- Back plate by which a wood chipper hangs on a carrier's tool plate. Places are (sideways, up) from the tool plate's top edge, midway between the hooks.
- Tool plate: 12 thick, 402 wide at its top, its foot at -390, with M12 threads at (±181, -145) and (±181, -275).
- Two hooks, 12 thick, are welded to this part at ±141. They reach over the tool plate's top edge and need 10 mm of height above it. When this part lies flat on it, they stand 3 mm clear of its back where they seat, and 13 mm at their tips.
- The chipper's box-shaped base, 310 wide, meets the rear of this part from -430 to -210. Two upright cheeks at ±141 rise from it to -32.
- Load: 210 kg, centred 510 ahead of the tool plate and about 220 sideways, beyond the hook at +141; shocks of three times.
- A guide, 8 thick and 70 high, is welded to this part's edge at (201, -340). It bears on the tool plate's edge, so that the chipper can't swing down about that hook.
- The chipper is taken off and hung on often.
- 150 a year.

Hung 510 mm out, the chipper pulls at the hooks and pushes at the plate's foot. Over about 370 mm of height that makes 210 kg × 9.81 × 510 / 370 = 2.8 kN.

Once the bolts draw it flat, the hooks carry only weight and the bolts take the pull, each row by its height above the tool plate's foot, 245 and 115 mm. The upper two get 210 kg × 9.81 × 510 × 245 / (245² + 115²) = 3.5 kN, or 10.5 kN with shocks, which is 5.3 kN each. They sit 38 mm beside the cheeks. Spread over some 94 mm of an 8 mm plate, that bends it to 5300 × 38 / (94 × 8² / 6) = about 200 MPa, below the 235 MPa at which S235 yields.

One 8 mm plate of S235, laser cut and folded once, takes this. It is 402 wide, like the tool plate at its top, so that the guide on its edge meets the tool plate's edge, and lies flat on it. The top is folded into a lip that passes 10 mm over the tool plate's edge, with the hooks welded beneath. They stand in line with the cheeks behind, so their load goes into the chipper's base without a long way across the plate.

Four 13.5 mm holes take the M12 bolts that lock the chipper once it hangs. A window of 240 by 140 opposite the hollow base saves about 2 kg. Above the bolts, 45° shoulders narrow the plate to 320.

The model, in CadQuery:

```python
"""Chipper mount. It hangs on the tool plate by two hooks, with its holes in line.

x = 0 is its face on the tool plate, y runs sideways and z up; the brief's datum is at y = 55, z = 550.
"""

import cadquery as cq

BOTH = (-1, 1)
CLEAR = {3: 3.4, 4: 4.5, 5: 5.5, 6: 6.6, 8: 9, 10: 11, 12: 13.5, 16: 17.5, 20: 21}  # clearance holes
TOOL_Y = (-146, 256)
TOOL_TOP = 550
TOOL_BOLTS = [(y, z) for y in (-126, 236) for z in (275, 405)]
MOUNT_LIP = (40, TOOL_TOP + 10)
BASE_Y = (-100, 210)
BASE_Z = (120, 340)
MOUNT_T = 8
BEND_R = 10  # inside radius of the fold


def panel(x0, x1, y0, y1, r):
    """A cutter through the sheet, with rounded corners."""
    return (
        cq.Workplane("YZ")
        .center((x0 + x1) / 2, (y0 + y1) / 2)
        .rect(x1 - x0, y1 - y0)
        .extrude(60, both=True)
        .edges("|X")
        .fillet(r)
    )


# the folded sheet
lip_x, lip_z = MOUNT_LIP
result = (
    cq.Workplane("XZ", origin=(0, TOOL_Y[0], 0))
    .moveTo(0, BASE_Z[0])
    .lineTo(0, lip_z - BEND_R)
    .tangentArcPoint((BEND_R, lip_z), relative=False)
    .lineTo(lip_x, lip_z)
    .lineTo(lip_x, lip_z + MOUNT_T)
    .lineTo(BEND_R, lip_z + MOUNT_T)
    .tangentArcPoint((-MOUNT_T, lip_z - BEND_R), relative=False)
    .lineTo(-MOUNT_T, BASE_Z[0])
    .close()
    .extrude(TOOL_Y[0] - TOOL_Y[1])
)

# bolt holes and window
result = result.cut(
    cq.Workplane("YZ").pushPoints(TOOL_BOLTS).circle(CLEAR[12] / 2).extrude(60, both=True)
)
result = result.cut(panel(BASE_Y[0] + 35, BASE_Y[1] - 35, BASE_Z[0] + 45, BASE_Z[1] - 35, 30))

# upper corners
for y, k in zip(BASE_Y, BOTH):
    result = result.cut(
        cq.Workplane("YZ")
        .polyline([(y + 70 * k, 440), (y + 70 * k, 600), (y + 5 * k, 600), (y + 5 * k, 505)])
        .close()
        .extrude(60, both=True)
    )
```
